This shaft joins a heater panel's temperature knob to a toothed lever. Heights are from the rear face of the housing's 2 mm back plate, rearward positive.

The plate has a 16.4 mm hole for it. The front cover has a bearing from -24 to -28.8, 8.6 mm wide at its rear end. The knob's socket runs from -29.3 to -54: 8.1 mm round, with flats 3.25 and 2.95 mm from the axis and a window 3.4 mm wide over the first flat, from -31.2 to -34.5. The knob's pointer is on the first flat's side.

The lever has inside teeth for 55, module 1, their profile shifted outward by 0.3 mm, between 2 and 11.5. They load the shaft with up to 145 N. The lever's pivot is 21 mm from the axis, 25.5 degrees clockwise from the upright pointer seen from the rear. In mid-travel, with the pointer upright, a gap between the lever's teeth lies on the line from the pivot through the axis.

A click wall in front of the plate, 5.6 mm high, has crests at 21.1 mm radius and stops at its ends. A sprung plunger, 5.9 x 5.6 mm with 7.6 mm ears, must ride on it, 155 degrees anticlockwise from the pointer seen from the rear. Its spring is 3.6 mm wide and 11.5 mm long, seated 8.4 mm from the axis. A hand may force the knob with 2 N m. 150,000 a year.

The stem decides the material. Counting only the 6.1 mm circle between its flats, less a 2.7 mm core, 2 N m gives 2,000 / 42.8 = 47 MPa in shear. That is too much for acetal, so I mould the shaft in PBT with 30% glass.

The pinion has 13 teeth, 10 mm long, and passes through the plate's hole from the front. Behind a shoulder, a 16.2 mm journal runs in that hole. An 8.4 mm journal runs in the cover, so the bearings are more than 20 mm apart and the knob stays steady.

A flange of 21 mm radius carries a radial block for the plunger. Shoulders in its pocket catch the plunger's ears, so the spring can't push it out during assembly. The same block meets the wall's stops, which keeps a forced knob's load off the teeth.

A barb on the wider-set flat snaps into the knob's window; one slide forms it. The shaft is cored from both ends to keep the walls even.

The part in FreeCAD (millimetres):

```python
"""Temperature shaft, drawn with the knob's pointer on +x."""

from math import acos, atan, cos, degrees, pi, radians, sin, tan
import FreeCAD as App
import Part
from FreeCAD import Vector


def polar(r, angle):
    return Vector(r * cos(radians(angle)), r * sin(radians(angle)), 0)


WALL, RIB, DRAFT, PLAY, BARB = 2, 1.6, 0.6, 0.2, 0.5
TEMP_CLICKS = range(-120, 121, 20)
POINTER = 90 - (TEMP_CLICKS[0] + TEMP_CLICKS[-1]) / 2  # points straight up in the middle of its range
MODULE, PRESSURE, SHIFT = 1, 20, 0.3
TEMP_FACE = 10
PINION = 13
PINION_TIP, PINION_ROOT = MODULE * (PINION / 2 + 1 + SHIFT), MODULE * (PINION / 2 - 1.25 + SHIFT)
BLACK_LINE = 64.5
CORED_R = 6.6
FAN_Z = 11.5
SPRING_SEAT, PLUNGER_ANGLE, CLICK_DEPTH = 8.4, 155, 1.9  # radius, angle from the pointer, crest to valley
CLICK_H = 6
BULGE = 0.53
HOLDER_HALF = 5.6
SPRING_L = 11.5
NOSE_AT = 1.7
NOSE_R = 1.2
SLIDER, SLIDER_TAIL, SLIDER_EAR = (5.9, 5.6), 7.6, (3.8, 1.5)
FLANGE_Z = -WALL - CLICK_H
JOURNAL_R, SHOULDER_Z, SEAT_Z, CORE_END = 4.2, -23.8, -29.3, -20.5
STEM_R, STEM_FLAT, STEM_BACK, STEM_END = 4, 3.2, 2.9, -52  # two unequal flats: a knob fits one way only
STEM_CATCH = SEAT_Z - 2
KNOB_HUB = 6


def turned(shape, angle):
    return shape.rotated(Vector(0, 0, 0), Vector(0, 0, 1), angle)


def prism(outline, z0, z1):
    """A convex list of corners, symmetric about the x axis, extruded from z0 to z1; it narrows by the draft."""
    inset = abs(z1 - z0) * tan(radians(DRAFT))
    root = [Vector(x, y, z0) for x, y in outline]
    end = []
    for i, corner in enumerate(root):
        a = (root[i - 1] - corner).normalize()
        b = (root[(i + 1) % len(root)] - corner).normalize()
        end.append(corner + (a + b) * (inset / a.cross(b).Length) + Vector(0, 0, z1 - z0))

    loops = [root, end]
    loops += [[root[i - 1], root[i], end[i], end[i - 1]] for i in range(len(root))]
    faces = [Part.Face(Part.makePolygon(loop + loop[:1])) for loop in loops]
    return Part.makeSolid(Part.makeShell(faces))


def block(x0, x1, half, z0, z1):
    """A drafted block from x0 to x1, reaching half to both sides of the x axis."""
    return prism([(x0, -half), (x1, -half), (x1, half), (x0, half)], z0, z1)


def peg(r, z0, z1, at=(0, 0)):
    """A drafted round boss or core pin, of radius r at z0."""
    height = abs(z1 - z0)
    return Part.makeCone(
        r, r - height * tan(radians(DRAFT)), height,
        Vector(at[0], at[1], z0), Vector(0, 0, z1 - z0),
    )


def rod(r, z0, z1):
    return Part.makeCylinder(r, abs(z1 - z0), Vector(0, 0, min(z0, z1)))


def tooth(z0, z1):
    """One drafted involute tooth on the x axis, its foot sunk into the pinion's core."""
    angle = radians(PRESSURE)
    base = MODULE * PINION / 2 * cos(angle)

    def flank(r):
        roll = acos(min(base / r, 1))
        return polar(r, degrees((pi / 2 + 2 * SHIFT * tan(angle)) / PINION + tan(angle) - angle - tan(roll) + roll))

    low, middle, high = flank(base), flank((base + PINION_TIP) / 2), flank(PINION_TIP)
    circle = Part.Circle(low, middle, high)
    center, radius = circle.Center, circle.Radius

    # radial sides, rounded off above the base circle by the two flanks
    spread = low.y / low.x
    x0, x1 = PINION_ROOT - 1, high.x
    wedge = prism([(x0, -x0 * spread), (x1, -x1 * spread), (x1, x1 * spread), (x0, x0 * spread)], z0, z1)
    return (
        wedge
        .common(peg(radius, z0, z1, (center.x, center.y)))
        .common(peg(radius, z0, z1, (center.x, -center.y)))
    )


def pinion(mesh, z, face):
    body = peg(PINION_ROOT, z, z + face)
    one = tooth(z, z + face)
    body = body.multiFuse([turned(one, i * 360 / PINION) for i in range(PINION)])
    return turned(body, mesh)


def valley():
    """The radius at the foot of a detent's ramps, where the plunger's nose lies on two of them."""
    nose, half_pitch = SPRING_SEAT + SPRING_L + NOSE_AT, radians(TEMP_CLICKS.step / 2)
    slope = atan(CLICK_DEPTH * (4 * BULGE - 1) / half_pitch / (nose + NOSE_R))
    return nose + NOSE_R / cos(slope)


def crest():
    return valley() - CLICK_DEPTH


def plunger_holder():
    """A radial block on a wheel, and its pocket, whose shoulders keep the sprung plunger in by its ears."""
    seat, end = SPRING_SEAT, crest() - 0.4
    ear, half = SLIDER_EAR[0] + PLAY, SLIDER[0] / 2 + PLAY
    shoulder = seat + SPRING_L - SLIDER_TAIL + SLIDER_EAR[1] + 0.3
    roof, floor = FLANGE_Z, -WALL - PLAY
    holder = block(4, end + 1, HOLDER_HALF, roof, floor).common(peg(end, roof, floor))
    pocket = block(seat, shoulder, ear, floor, roof).fuse(block(seat + 1, end + 1, half, floor, roof))
    return [turned(s, PLUNGER_ANGLE) for s in (holder, pocket)]


def knob_seat(end):
    """The two-flat seat between a stem and its knob."""
    return block(-STEM_BACK, STEM_FLAT, KNOB_HUB, SEAT_Z, end).common(peg(STEM_R, SEAT_Z, end))


def knob_end():
    """A wheel's front journal and its stem, with a barb whose two ramps let the knob on and, at a firm pull, off."""
    low, high = STEM_FLAT - 0.1, STEM_FLAT + BARB
    outline = [(low, STEM_CATCH), (high, STEM_CATCH - 0.6), (high, STEM_CATCH - 1), (low, STEM_CATCH - 3)]
    corners = [Vector(x, -1.5, z) for x, z in outline]
    barb = Part.Face(Part.makePolygon(corners + corners[:1])).extrude(Vector(0, 3, 0))
    return rod(JOURNAL_R, SHOULDER_Z, SEAT_Z).fuse(knob_seat(STEM_END)).fuse(barb)


def stem_core():
    return peg(1.6, STEM_END, CORE_END)


teeth_z, journal = FAN_Z - 0.5 - TEMP_FACE, PINION_TIP + 0.3
holder, pocket = plunger_holder()
hub = turned(peg(journal + RIB, FLANGE_Z, -WALL - PLAY), PLUNGER_ANGLE)  # its seam falls in the pocket

result = (
    rod(crest(), FLANGE_Z, FLANGE_Z - WALL)
    .fuse(holder)
    .fuse(hub)
    .fuse(rod(journal, -WALL - PLAY, teeth_z))
    .fuse(pinion(180 + BLACK_LINE - POINTER, teeth_z, TEMP_FACE))
    .cut(pocket)
    .cut(peg(CORED_R + 0.1, FLANGE_Z - WALL, teeth_z - WALL))
    .fuse(peg(5.3, teeth_z - WALL, SHOULDER_Z))
    .fuse(knob_end())
    .cut(peg(3.1, teeth_z + TEMP_FACE, CORE_END + WALL))
    .cut(stem_core())
    .removeSplitter()
)
Part.show(result)
```
